A small ABS air distributor has a moulded gallery that is open at one end. That end has to be closed for good.

- The gallery is 5.2 mm across at its mouth and narrows by 0.6° a side. The tube round it is 8 mm outside.
- The edge of the nearest side port lies 6.4 mm in from the mouth and must stay clear.
- Outside, a wall stands 5 mm beyond the mouth, and a screw boss limits the radius to 4.5 mm.
- Air pressure is between -60 and +150 kPa. No leak is allowed, since the joint is shut inside a housing and can't be reached later.
- The part is fitted by hand, so it must find its own depth.
- 20,000 are needed a year.

At 150 kPa the air pushes on a 5.2 mm bore with only 3.2 N, so tightness matters here, not strength. I choose ABS, like the distributor, and solvent-cement it in.

The spigot is 5.1 mm across at the head, which leaves 0.05 mm all round for cement, and follows the gallery's taper of 0.6°. It is 6 mm long, which stops just short of the side port, and gives about 90 mm² of joint. A 0.3 mm chamfer starts it in the bore.

A head 8 mm across and 1.2 mm thick stops on the mouth, so depth needs no gauge, and it ends flush with the tube outside.

The piece is injection-moulded. A solid spigot would sink as it cools and open the joint, so it is cored from its inner end by a 2.6 mm blind hole. That leaves 1.2 to 1.4 mm of wall, close to the head's 1.2 mm.

The part in OpenSCAD (millimetres):

```openscad
// Bung.

$fn = 96;

DRAFT = 1;  // degrees
GALLERY_D = 8;
GALLERY_BORE = 5.2;
// a solvent-cemented spigot
BUNG_L = 6;
BUNG_T = 1.2;
BUNG_BORE = 2.6;
CEMENT = 0.05;
SPIGOT_DRAFT = 0.6;  // degrees
CHAMFER = 0.3;

// The radius at the narrow end of a round post, d across at its wide end.
function narrow_r(d, length, draft = DRAFT) = d / 2 - length * tan(draft);

module bung() {
    spigot_d = GALLERY_BORE - 2 * CEMENT;
    tip_r = narrow_r(spigot_d, BUNG_L, SPIGOT_DRAFT);

    rotate_extrude()
        polygon([
            // blind bore
            [0, 0],
            [narrow_r(BUNG_BORE, BUNG_L), 0],
            [BUNG_BORE / 2, -BUNG_L],
            // spigot, chamfered at its tip
            [tip_r - CHAMFER, -BUNG_L],
            [tip_r + CHAMFER * sin(SPIGOT_DRAFT), -BUNG_L + CHAMFER * cos(SPIGOT_DRAFT)],
            [spigot_d / 2, 0],
            // head
            [GALLERY_D / 2, 0],
            [narrow_r(GALLERY_D, BUNG_T), BUNG_T],
            [0, BUNG_T]
        ]);
}

bung();
```
